This fitting joins a swinging link to the upright rod that moves the displacer of a small hot-air engine. Heights are from the centre of the pin between link and fitting.

- Link: 0.8 mm thick, with a rounded end of 4.2 mm, swinging 4.5° to each side.
- Pin: 2 × 6 mm, grooved over half its length, pressed in without glue.
- Rod: it comes from below with an M2 thread, ending in a plain tip 1.4 mm thick and 1.5 mm long. The tip must stop exactly 7.6 mm below the datum, because this sets the displacer's height and nothing else adjusts it.
- At the bottom of the stroke, the rod's guide comes up to 14 mm below the datum.
- A flywheel turns 5.5 mm behind the rod's axis.
- Load: under 0.1 N. Keep it under 1 g.
- 20,000 a year.

To keep it light, I turn the clevis from 5 mm aluminium: 16 mm long, about 0.7 g. It ends 13 mm below the pin, which leaves 1 mm to the guide, and it stays 3 mm clear of the flywheel.

The slot is 0.9 mm wide, so the link has 0.1 mm of play and cannot wander off its crank. It is 5.6 mm deep, with its floor 2.6 mm below the pin, 0.5 mm more than the link's end needs.

Both cheeks are reamed in line for the pin. A small countersink at the front leads it in, and the grooves grip in that cheek.

From below, the M2 hole has a flat floor 5.4 mm up. The rod is screwed in until its tip meets this floor, so the height comes from machined lengths and not from feel. About 3.9 mm of thread is engaged.

The model, in OpenSCAD:

```openscad
// Clevis. Its lower end is at z = 0, and the pin's centre, from which the brief gives heights, is at z = 13.

$fn = 96;
eps = 0.01;

PITCH = [[2, 0.4], [3, 0.5], [4, 0.7]];
PIN_D = 2;
PIN_MOUTH = 2.6;
EDGE = 0.2;
ROD_THREAD = 2;
ROD_IN_CLEVIS = 5.4;
CLEVIS_D = 5;
CLEVIS_L = 16;
CLEVIS_CHAMFER = 0.6;
PIN_BELOW_TOP = 3;
SLOT_W = 0.9;
SLOT_DEPTH = 5.6;
CLEVIS_TAPPED = 4.7;

// A blind tapped hole that rises from z = 0.
module tapped_hole(thread, tapped, drilled) {
    core = thread - lookup(thread, PITCH);
    translate([0, 0, -eps]) {
        cylinder(h = tapped + eps, d = thread);
        cylinder(h = drilled + eps, d = core);
    }
}

// A round bar along z, chamfered at both ends.
module bar(d, length, bottom, top) {
    r = d / 2;
    rotate_extrude()
        polygon([
            [0, 0],
            [r - bottom, 0],
            [r, bottom],
            [r, length - top],
            [r - top, length],
            [0, length]
        ]);
}

// A through hole along +z with a 90 degree countersink at z = 0.
module csk_hole(d, mouth, depth) {
    translate([0, 0, -eps]) {
        cylinder(h = depth + 2 * eps, d = d);
        cylinder(h = mouth / 2 + eps, r1 = mouth / 2 + eps, r2 = 0);
    }
}

// A round bar, slit at its top for a link and cross-reamed for a DIN 1472 pin of 2, which grips in the front cheek.
module slotted_end(length) {
    difference() {
        bar(CLEVIS_D, length, EDGE, CLEVIS_CHAMFER);

        translate([-CLEVIS_D / 2 - eps, -SLOT_W / 2, length - SLOT_DEPTH])
            cube([CLEVIS_D + 2 * eps, SLOT_W, SLOT_DEPTH + eps]);

        translate([0, -CLEVIS_D / 2, length - PIN_BELOW_TOP])
            rotate([-90, 0, 0])
                csk_hole(PIN_D, PIN_MOUTH, CLEVIS_D);
    }
}

module clevis() {
    difference() {
        slotted_end(CLEVIS_L);
        tapped_hole(ROD_THREAD, CLEVIS_TAPPED, ROD_IN_CLEVIS);
    }
}

clevis();
```
